One end of a drive belt is held in a toothed clamp, and this piece carries the clamp while the belt is tensioned. Datum: guide block's top z = 0, centreline x = 0, carriage plate's end y = 0, inward positive.

- The clamp, 16.4 mm wide, lies at z = 3.5 from y = 0 to 65. A 7.8 mm peg under it, 3 mm long, at y = 15, passes on 675 N outward.
- The saddle begins at y = 33. Its rebate over the guide block is 20.1 mm wide and 3.6 mm high.
- The beam's opening is 22 mm wide up to z = 14.
- A slider closes the clamp from above. It seats at z = 20 and is held by M3 screws at x = ±13.2, y = 15 and 25, reaching 4 mm down.
- The plate's pocket there is 35.2 mm wide, y = 3 to 36; nearer its end 20.1 mm.
- It moves 3 mm in and 2 mm out. 600 a year.

The piece has to stay inside a 22 mm opening below and yet offer screws 26.4 mm apart above. So it is a narrow trough, 20 mm wide, with wings 35 mm wide that start at z = 15.5, 1.5 mm above the beam. The wings are 4.5 mm thick, enough for the M3 screws' 4 mm of thread. Toward the plate's end they stop and the trough goes on alone.

The trough is 16.6 mm wide inside, which leaves walls of 1.7 mm. Its floor is 3.5 mm thick and runs on as a 35 mm tail in the saddle's rebate, with 0.1 mm of play, so that the cradle can slide but not tilt.

The clamp's peg sits in an 8 mm hole. With its tip chamfered it bears over 2.5 mm: 675 / (7.8 x 2.5) = 35 MPa, low for 6061-T6. The cradle is milled from flat bar, underside first.

CAD program (CadQuery, mm):

```python
"""Cradle. Carries the toothed clamp under the belt; its tail slides on the guide block, in the saddle's rebate. Origin on its floor, in the middle of the peg's hole, 15 from the plate's end; +y points outward, against the brief's y"""

import cadquery as cq

M3 = 3
LEAD_IN = 0.5
RAIL_Z = 22
BLOCK_HEIGHT = 24
BLOCK_TOP = RAIL_Z + BLOCK_HEIGHT
NECK = 20
TUNNEL = 16.6
TENSIONER_LENGTH, TAIL_LENGTH, TAIL_CORNER = 30, 35, 1
WING_WIDTH, WING_LENGTH, WING_CORNER, WING_FILLET = 35, 20, 2, 5
WING_SCREW_X, WING_SCREW_Y = 13.2, (-10, 0)
CRADLE_Z, CRADLE_FLOOR, CRADLE_WING, CRADLE_TOP = BLOCK_TOP, 49.5, 61.5, 66
CLAMP_LENGTH = TENSIONER_LENGTH + TAIL_LENGTH
PEG = 8
SIDES = (-1, 1)
WING_SCREWS = [(s * WING_SCREW_X, y) for s in SIDES for y in WING_SCREW_Y]


def wings(bottom, thickness):
    """A tensioner's head: wings toward the saddle, the narrow nose toward +y."""
    end = TENSIONER_LENGTH / 2
    shoulder = WING_LENGTH - end
    return (
        cq.Workplane("XY", origin=(0, 0, bottom))
        .moveTo(0, WING_LENGTH / 2 - end)
        .rect(WING_WIDTH, WING_LENGTH)
        .extrude(thickness)
        .edges("|Z")
        .fillet(WING_CORNER)
        .moveTo(0, 0)
        .rect(NECK, TENSIONER_LENGTH)
        .extrude(thickness)
        .edges("|Z")
        .edges(cq.selectors.BoxSelector((-NECK / 2 - 1, shoulder - 1, bottom), (NECK / 2 + 1, shoulder + 1, bottom + thickness)))
        .fillet(WING_FILLET)
    )


top = CRADLE_TOP - CRADLE_FLOOR

# the tail's corners are its lead-in
tail = (
    cq.Workplane("XY", origin=(0, TENSIONER_LENGTH / 2 - CLAMP_LENGTH, CRADLE_Z - CRADLE_FLOOR))
    .box(NECK, CLAMP_LENGTH, CRADLE_FLOOR - CRADLE_Z, centered=(True, False, False))
    .edges("|Z and <Y")
    .chamfer(TAIL_CORNER)
    .faces("<Y")
    .edges("<Z")
    .chamfer(LEAD_IN)
)
neck = cq.Workplane("XY").box(NECK, TENSIONER_LENGTH, top, centered=(True, True, False))
tunnel = cq.Workplane("XY").box(TUNNEL, TENSIONER_LENGTH, top, centered=(True, True, False))

cradle = (
    tail.union(neck)
    .union(wings(CRADLE_WING - CRADLE_FLOOR, CRADLE_TOP - CRADLE_WING))
    .cut(tunnel)
    .edges("|Y")
    .edges(cq.selectors.BoxSelector((-TUNNEL / 2 - 0.5, -1, top - 0.5), (TUNNEL / 2 + 0.5, 1, top + 0.5)))
    .chamfer(LEAD_IN)
    .copyWorkplane(cq.Workplane("XY", origin=(0, 0, top)))
    .pushPoints([(0, 0)])
    .hole(PEG)
    .pushPoints(WING_SCREWS)
    .hole(M3)
)

result = cradle
```
